- A sprung cross pin that locks a sliding foot tube in its outer tube; a finger presses it in to release.
- Distances run outward from the inner face of the slide's wall:
  - slide wall, 0 to 2 mm, 8 mm hole;
  - outer tube's wall, 4.5 to 7 mm, 9 mm hole;
  - cover plate, to 8.9 mm, 18 mm finger hole.
- Behind it: a sleeve with a 10 mm bore, from −2.5 mm to a floor at −34.5 mm.
- Spring on that floor: 9 mm outside, 7.4 mm inside, 27 mm free, 1.2 N/mm, solid at about 7 mm. Wanted: 8 N at rest and about 15 N at release.
- Load: 200 N across the pin, between the two tube walls.
- Once released, it must slide along under the outer wall until the next hole.
- 300 a year; handled daily, indoors.

This is a small stepped pin that a finger touches every day: turned from free-cutting steel, tumbled and nickel-plated.

- **Nose:** 7.9 mm across, a close fit in the slide's 8 mm hole and easy in the 9 mm one. It is 9.5 mm long, so it ends 0.6 mm proud of the cover plate, where a finger finds it.
- **Rounded tip:** 3 mm radius. A finger presses it just below the outer tube's face; the straight flank is then free, and pulling the slide wedges the round tip under the wall. The straight flank still reaches 2 mm into that wall when locked.
- **Body:** 9.9 mm across. Its shoulder stops behind the 8 mm hole. At 14 mm long it leaves the spring 20.5 mm, which gives 8 N; 6 mm further gives 15 N.
- **Tail:** 6 × 8.5 mm. It centres the spring and meets the sleeve's floor before the coils close.

With 200 N acting over 4.75 mm between the walls' middles, the nose bends at about 20 MPa.

The part in build123d (millimetres):

```python
"""Lock pin. Pressed just under the outer tube's face, its round nose slips under the wall."""

from build123d import *

LOCK_D, LOCK_NOSE, LOCK_NOSE_R, LOCK_BODY, LOCK_TAIL = 8, 9.5, 3, (10, 14), (6, 8.5)  # diameters and lengths of the foot's lock pin
LOCK_PLAY = 0.1


def stepped(start, *steps):
    """(r, z) points of a stepped skin or bore, from (diameter, up to z) pairs."""
    points = []
    for d, to in steps:
        points += [(d / 2, start), (d / 2, to)]
        start = to
    return points


def turned(outside, inside=None, edge=0.5):
    """The half section of a turned piece, with its square outer corners chamfered."""
    ring = outside + (inside[::-1] if inside else [(0, outside[-1][1]), (0, outside[0][1])])
    points = []
    for before, (r, z), after in zip(ring[-1:] + ring, ring, ring[1:] + ring[:1]):
        a, b = Vector(*before) - Vector(r, z), Vector(*after) - Vector(r, z)
        if r and edge and abs(a.dot(b)) < 1e-9 and a.cross(b).Z < 0 and min(a.length, b.length) > 2 * edge:
            points += [(r + v.X, z + v.Y) for v in (a.normalized() * edge, b.normalized() * edge)]
        else:
            points.append((r, z))
    return points


def half_section(points):
    return Face(Wire.make_polygon([(r, 0, z) for r, z in points]))


LOCK_PIN_SECTION = turned(stepped(-LOCK_BODY[1] - LOCK_TAIL[1], (LOCK_TAIL[0], -LOCK_BODY[1]), (LOCK_BODY[0] - LOCK_PLAY, 0), (LOCK_D - LOCK_PLAY, LOCK_NOSE)), edge=0)

with BuildPart() as piece:
    revolve(half_section(LOCK_PIN_SECTION), Axis.Z)
    fillet(piece.edges().group_by(Axis.Z)[-1], LOCK_NOSE_R)

result = piece.part
```
